This is the arm's half of a folding joint on a spraying drone; it holds a 30 mm arm tube and swings down from a fixed fork. Measure from the fork's end face, on the tube's axis, x outward. The 5 mm hinge pin lies level at x = 0, 25 below, in bushes 7 outside and 5 long, 11 either side of the middle, in fork slots 5.4 wide. On top, a latch lever 3.7 thick turns on a 3 mm pin at x = 19, 25.5 above; its spring, 7 outside, stands at x = 30 from 19 above. Leads need a 28 mm passage. At x = 360 a rotor lifts with 82 N, or a hand pushes down with 120 N, which the latch holds. Spray is constant; 2,400 a year.

Lift gives 82 x 360 = 30 N m and shuts the joint on the end face. The push gives 43 N m, so the latch pin pulls with 43,200 / 50.5 = 855 N.

One moulding in PA6-GF30 combines socket, hinge lugs, latch ears and spring seat, and doesn't corrode.

- The tube seat is bored to 30.1 and 50 deep, as a drafted core alone would leave the tube loose. A 3 mm end wall stops the tube and keeps a 28 mm hole for the leads.
- A slit lug with an M3 cross hole pinches the mouth. A rivet hole at x = 24 fixes the tube's angle.
- Two 5 mm lugs are bored through in line, 6.95 for a press fit on the bushes.
- The latch ears are 4 thick and 4.4 apart. Bearing stress is 855 / (2 x 3 x 4) = 36 MPa; a proof test should confirm it in damp nylon.
- A short spigot centres the spring.

The part in CadQuery (millimetres):

```python
"""Fold sleeve. The arm's half of the fold. The latch draws its end face on the fork's, and thrust presses it there."""

import math
import cadquery as cq

M3_CLEAR = 3.4
SOCKET_R, BEAD_R, SEAT_D = 18, 19, 30.1
SLEEVE_L = 53
SLEEVE_STOP = 3
BORE_R = 14  # the leads' way through the fold
PINCH_BACK, PINCH_Z, PINCH_W, PINCH_SLIT = 8, -23, 10, 2
WINDOW_BACK, WINDOW_W, WINDOW_Z = 13, 8, 13
HINGE_Z, LUG_R, LUG_T = -25, 6.5, 4
BUSH_D = 7
BUSH_L = 5
BUSH_Y = 11
EAR_R = 4.5
EAR_Y = 4.2
PIN_D = 3
PIVOT_X, PIVOT_Z = 19, 25.5  # from the seam
SPRING_X = PIVOT_X + 11
SPRING_Z = 19
SPRING_D = 7
RIVET_X = 24  # clocks the tube in its sleeve
DRAFT = 0.7


def tan(degrees):
    return math.tan(math.radians(degrees))


def bar(d, x, z, half):
    """A round bar along y, reaching half to each side."""
    return cq.Workplane("XZ", origin=(x, half, z)).circle(d / 2).extrude(2 * half)


def outline(points):
    """A side outline of (x, z), carried right across the part."""
    return cq.Workplane("XZ", origin=(0, 40, 0)).polyline(points).close().extrude(80)


def turned(profile):
    """A profile of (x, radius), turned all round X."""
    return cq.Workplane("XZ").polyline(profile).close().revolve(360, (0, 0, 0), (1, 0, 0))


def eye(centre, radius, root_a, root_b):
    """A lug's side outline: a round eye, with straight flanks to two root points."""
    c, a, b = cq.Vector(centre), cq.Vector(root_a), cq.Vector(root_b)
    touch = []
    for root, other in ((a, b), (b, a)):
        way = root - c
        heading = math.atan2(way.y, way.x)
        swing = math.acos(radius / way.Length)
        ways = [cq.Vector(math.cos(heading + s * swing), math.sin(heading + s * swing)) for s in (1, -1)]
        touch.append(c + min(ways, key=lambda w: w.dot(other - root)) * radius)
    crown = c + (c - (a + b) * 0.5).normalized() * radius
    start, end = [(p.x, p.y) for p in touch]
    return (
        cq.Workplane("XZ", origin=(0, 40, 0))
        .moveTo(*start)
        .lineTo(*root_a)
        .lineTo(*root_b)
        .lineTo(*end)
        .threePointArc((crown.x, crown.y), start)
        .close()
        .extrude(80)
    )


def lug(side, y, thick, z, draft=DRAFT):
    """A moulded lug of that side outline, centred on y and so thick at height z; it thins away from z = 0."""
    far = math.copysign(25, z)
    points = [
        (y + s * (thick / 2 - k * 25 * tan(draft)), z + k * far)
        for s, k in ((-1, -1), (1, -1), (1, 1), (-1, 1))
    ]
    return side.intersect(cq.Workplane("YZ", origin=(-200, 0, 0)).polyline(points).close().extrude(400))


def collar(mouth):
    """A tube socket along x, with a bead at its mouth and a pinch lug underneath."""
    x = mouth - PINCH_BACK
    pinch = eye((x, PINCH_Z), 5, (x - 7, -12), (x + 6, -12))
    slit = outline([(mouth - 21, -10), (mouth + 1, -10), (mouth + 1, -30), (mouth - 22, -30)])
    return (
        turned([
            (0, 0), (0, SOCKET_R), (mouth - 7, SOCKET_R), (mouth - 5, BEAD_R),
            (mouth - 1, BEAD_R), (mouth, SOCKET_R), (mouth, 0),
        ])
        .union(lug(pinch, 0, PINCH_W, PINCH_Z))
        .cut(lug(slit, 0, PINCH_SLIT, PINCH_Z, -DRAFT))
    )


def window(mouth, flare=0.0):
    """The slot across a socket's top, through which the tube shows."""
    x, half = mouth - WINDOW_BACK, WINDOW_W / 2
    return outline([(x - half, WINDOW_Z), (x + half, WINDOW_Z), (x + half + flare, 20), (x - half - flare, 20)])


sleeve = collar(SLEEVE_L).cut(window(SLEEVE_L, 0.5))

hinge = outline([
    (0, -9), (0, HINGE_Z - LUG_R), (3.5, HINGE_Z - LUG_R), (18, -14), (18.5, -9),
]).union(bar(2 * (LUG_R - 0.01), 0, HINGE_Z, 40))
for y in (-BUSH_Y, BUSH_Y):
    sleeve = sleeve.union(lug(hinge, y, BUSH_L, HINGE_Z))

ear = eye((PIVOT_X, PIVOT_Z), EAR_R, (PIVOT_X - 12, 12), (PIVOT_X + 6, 12))
for y in (-EAR_Y, EAR_Y):
    sleeve = sleeve.union(lug(ear, y, LUG_T, PIVOT_Z))

# the spring's spigot
spigot = (
    cq.Workplane("XZ", origin=(SPRING_X, 0, 0))
    .polyline([
        (0, 16), (SPRING_D / 2 + 0.9, 16), (SPRING_D / 2 + 0.7, SPRING_Z),
        (2.4, SPRING_Z), (2.1, SPRING_Z + 2.5), (0, SPRING_Z + 2.5),
    ])
    .close()
    .revolve(360, (0, 0, 0), (0, 1, 0))
)

# The tube's seat, bored to size, and the leads' way behind it
seat = turned([
    (0, 0), (0, BORE_R), (SLEEVE_STOP, BORE_R), (SLEEVE_STOP, SEAT_D / 2),
    (SLEEVE_L - 0.6, SEAT_D / 2), (SLEEVE_L, SEAT_D / 2 + 0.6), (SLEEVE_L, 0),
])

result = (
    sleeve.union(spigot)
    .cut(seat)
    .cut(bar(BUSH_D - 0.05, 0, HINGE_Z, SOCKET_R))
    .cut(bar(PIN_D, PIVOT_X, PIVOT_Z, 10))
    .cut(bar(M3_CLEAR, SLEEVE_L - PINCH_BACK, PINCH_Z, 8))
    .cut(cq.Workplane("XY", origin=(RIVET_X, 0, -20)).circle(3.3 / 2).extrude(20))
)
```
